Copper wire in a servo motor's stator slots must be kept off the iron.

- Slot, from the motor's axis: flat floor at 24.2 mm; sides parallel to the two neighbouring teeth, which are 4.6 mm wide and 30° apart; tooth shoes with undersides at 18.6 mm; mouth 2 mm wide; inner corners 0.6 mm radius.
- Stack 30 mm long, with an insulator 2.5 mm thick at each end whose openings follow the slot.
- At least 2.5 mm along any joint from wire to iron; 325 V DC supply; winding at 114 °C.
- The coils are wound through the mouth afterwards. A strip is then slid in under them and must overlap this part's edges.
- Every bit of thickness is taken from the copper.
- 360,000 a year.

Thin film gives the most room to the wire, and polyester film is good for class B, 130 °C, against the 114 °C expected. I use 0.25 mm PET, cut flat on a steel-rule die and folded hot over a form.

The fold follows the whole slot: floor, both flanks and the undersides of the shoes. Its bends match the slot's 0.6 mm corners, so it lies against the iron and does not bridge them.

The two edges run on past the shoes and leave a 1 mm opening in the 2 mm mouth. That keeps the coil off the shoes' tips, lets the wire in, and gives the closing strip two lips to lie on.

Length is 35 mm, so 2.5 mm stands out at each end, inside the end insulators. A path from wire to iron has to run the full 2.5 mm along that joint.

The part in CadQuery (millimetres):

```python
"""Slot liner."""

import math
import cadquery as cq

SHEETS = 60
SHEET_T = 0.5
STACK_L = SHEETS * SHEET_T
TEETH = 12
TOOTH_W = 4.6
SHOE_R = 18.6
SLOT_FLOOR = 24.2
SLOT_R = 0.6
LINER_T = 0.25
LINER_MOUTH = 1
END_T = 2.5
LINER_L = STACK_L + 2 * END_T


def spun(point, angle):
    """A point, or a corner with its radius, turned about the origin."""
    c, s = math.cos(math.radians(angle)), math.sin(math.radians(angle))
    return (point[0] * c - point[1] * s, point[0] * s + point[1] * c, *point[2:])


def polar(radius, angle):
    return spun((radius, 0), angle)


HALF_SLOT = 180 / TEETH


def slot_side(inset, mouth):
    """One side of the slot that lies along +x: the liner's edge in the mouth, the shoe's root, the floor's corner."""
    flank, shoe = TOOTH_W / 2 + inset, SHOE_R + inset
    c, s = polar(1, HALF_SLOT)
    floor = SLOT_FLOOR - inset
    return [
        ((shoe - s * mouth / 2) / c, mouth / 2),
        (*spun((shoe, -flank), HALF_SLOT), SLOT_R - inset),
        (floor, (floor * s - flank) / c, SLOT_R - inset),
    ]


def both_sides(side):
    return side + [(x, -y, *radius) for x, y, *radius in side[::-1]]


outer = both_sides(slot_side(0, LINER_MOUTH))
tip = spun((LINER_T, 0), HALF_SLOT)
inner = both_sides([(outer[0][0] + tip[0], outer[0][1] + tip[1]), *slot_side(LINER_T, LINER_MOUTH)[1:]])
corners = outer + inner[::-1]

part = cq.Workplane("XY").polyline([corner[:2] for corner in corners]).close().extrude(LINER_L)
for x, y, *radius in corners:
    if radius:
        part = part.edges(cq.selectors.NearestToPointSelector((x, y, LINER_L / 2))).fillet(radius[0])

result = part
```
